- Holds a 9 V block battery on a worn device; changed by hand, no tools.
- Datum: under the battery's foot; x along it, z outward.
- Battery (IEC 6LR61): up to 48.5 × 26.5 × 17.5 mm, at least 46.5 mm long. Two snap contacts, 12.7 mm apart at z = 8.75, have 1.5 mm feet and 2 mm rivets.
- An 8 mm foam block behind the foot must be squeezed by 15 to 40%; it gives 85 kPa at 15%.
- Three M2 countersunk screws: (5, −5) and (21, −5) land on a board at z = −12, (10.5, 9.5) on a post at z = −13.6.
- A 6 mm wire bundle under the foot end is tied to this part with a 2.5 × 1 mm tie.
- Loads: thumb, 50 N inward at x = 44.5; strokes of 10 g.
- 20 a year.

The battery must tilt in by hand, so the top and the upper part of the foot end stay open. The part is printed in PA12 powder, since a mould is not worth making for 20.

The bay is 27.5 mm wide and ends at x = 50. A tab stands at x = −4.8. The foam is then squeezed to 4.8 mm by the longest battery (40%) and to 6.8 mm by the shortest (15%). The tab is 21 × 10.5 mm, so the foam presses with about 18 N.

The thumb acts 23.5 mm beyond the front screw. A 3.5 mm floor with 2 mm rims sees about 27 MPa at the screw hole, against some 45 MPa for the material. From x = 24 the side walls rise to the 16 mm end wall and stiffen the overhang.

Three tapered feet reach down to their two levels. Screw heads sink 1 mm below the floor, clear of the battery. A 2 × 3 mm slot beside the tab takes the tie.

CAD program (FreeCAD, mm):

```python
"""Holder."""

import FreeCAD as App
import Part
from FreeCAD import Vector

POST = 6
BOARD_TOP, BOARD_T = -12, 1.6
HOLDER_SCREWS = [(5, -5), (21, -5), (10.5, 9.5)]  # two through the board and one beside it
BRACKET_SCREWS = [(12.5, -27), (23.5, -27)]
BOARD_SCREWS = HOLDER_SCREWS[:2] + BRACKET_SCREWS
M2_CLEAR = 2.4
BATTERY_BLOCK_BARE_W = 26.5  # width, at most
BATTERY_BLOCK_BARE_D = 17.5  # depth, at most
BATTERY_BLOCK_BARE_H = 48.5  # height over the terminals, at most
BATTERY_BLOCK_BARE_PITCH = 12.7  # from terminal to terminal
BATTERY_L, BATTERY_W, BATTERY_D = BATTERY_BLOCK_BARE_H, BATTERY_BLOCK_BARE_W, BATTERY_BLOCK_BARE_D  # IEC 6LR61
BAY_W, BAY_END, BAY_FOOT = BATTERY_W + 1, BATTERY_L + 1.5, -4.8
FLOOR, WALL, RIM, CHEEK_FROM, END_HIGH, TAB_W, TAB_HIGH, TAB_T = 3.5, 2, 2, 24, 16, 21, 10.5, 2.5
RIM_STEP = (9, 0.8)  # raised foot end of each rim: length, height
ANCHOR_Y, ANCHOR_SLOT = 12.1, (2, 3)  # slot in the floor for the wire bundle's tie
HEAD_SUNK = 1
RIVET_D = 2
SNAPS = [Vector(BAY_END, side * BATTERY_BLOCK_BARE_PITCH / 2, BATTERY_D / 2) for side in (-1, 1)]  # plus, minus

start, end, wide = BAY_FOOT - TAB_T, BAY_END + WALL, BAY_W + 2 * WALL
step = [(start + RIM_STEP[0], RIM), (start + RIM_STEP[0] - RIM_STEP[1], RIM + RIM_STEP[1]), (start, RIM + RIM_STEP[1])]
outline = [(start, -FLOOR), (end, -FLOOR), (end, END_HIGH), (BAY_END, END_HIGH), (CHEEK_FROM, RIM), *step]
points = [Vector(x, -wide / 2, z) for x, z in outline]
holder = Part.Face(Part.makePolygon(points + points[:1])).extrude(Vector(0, wide, 0))

# bay for an IEC 6LR61 battery
holder = holder.cut(Part.makeBox(BAY_END - start, BAY_W, END_HIGH, Vector(start, -BAY_W / 2, 0)))

tab = Part.makeBox(TAB_T, TAB_W, TAB_HIGH, Vector(start, -TAB_W / 2, 0))
corners = [e for e in tab.Edges if abs(e.CenterOfMass.z - TAB_HIGH) < 0.01 and abs(e.Length - TAB_T) < 0.01]
tab = tab.makeFillet(1.5, corners)
# the chamfer runs on around the rounded corners and down the sides
top = [e for e in tab.Edges if abs(e.CenterOfMass.z - TAB_HIGH) < 0.01 and abs(e.CenterOfMass.x - BAY_FOOT) < 0.01]
tab = tab.makeChamfer(0.6, top)
holder = holder.fuse(tab).removeSplitter()

for foot in HOLDER_SCREWS:
    height = -BOARD_TOP - FLOOR + (0 if foot in BOARD_SCREWS else BOARD_T)
    holder = holder.fuse(Part.makeCone(POST / 2 - 0.25, POST / 2 + 0.5, height, Vector(*foot, -FLOOR - height)))
holder = holder.removeSplitter()

holder = holder.cut(Part.makeBox(*ANCHOR_SLOT, FLOOR, Vector(BAY_FOOT, ANCHOR_Y - ANCHOR_SLOT[1] / 2, -FLOOR)))

down = Vector(0, 0, -1)
for x, y in HOLDER_SCREWS:
    seat = Vector(x, y, -HEAD_SUNK)
    holder = holder.cut(Part.makeCylinder(M2_CLEAR / 2, BOARD_T - BOARD_TOP, seat, down))
    holder = holder.cut(Part.makeCone(2.25, 0, 2.25, seat, down))
    holder = holder.cut(Part.makeCylinder(2.25, HEAD_SUNK, seat))

for snap in SNAPS:
    holder = holder.cut(Part.makeCylinder(RIVET_D / 2 + 0.1, 3 * WALL, snap - Vector(1.5 * WALL, 0, 0), Vector(1, 0, 0)))

result = holder.removeSplitter()
Part.show(result)
```
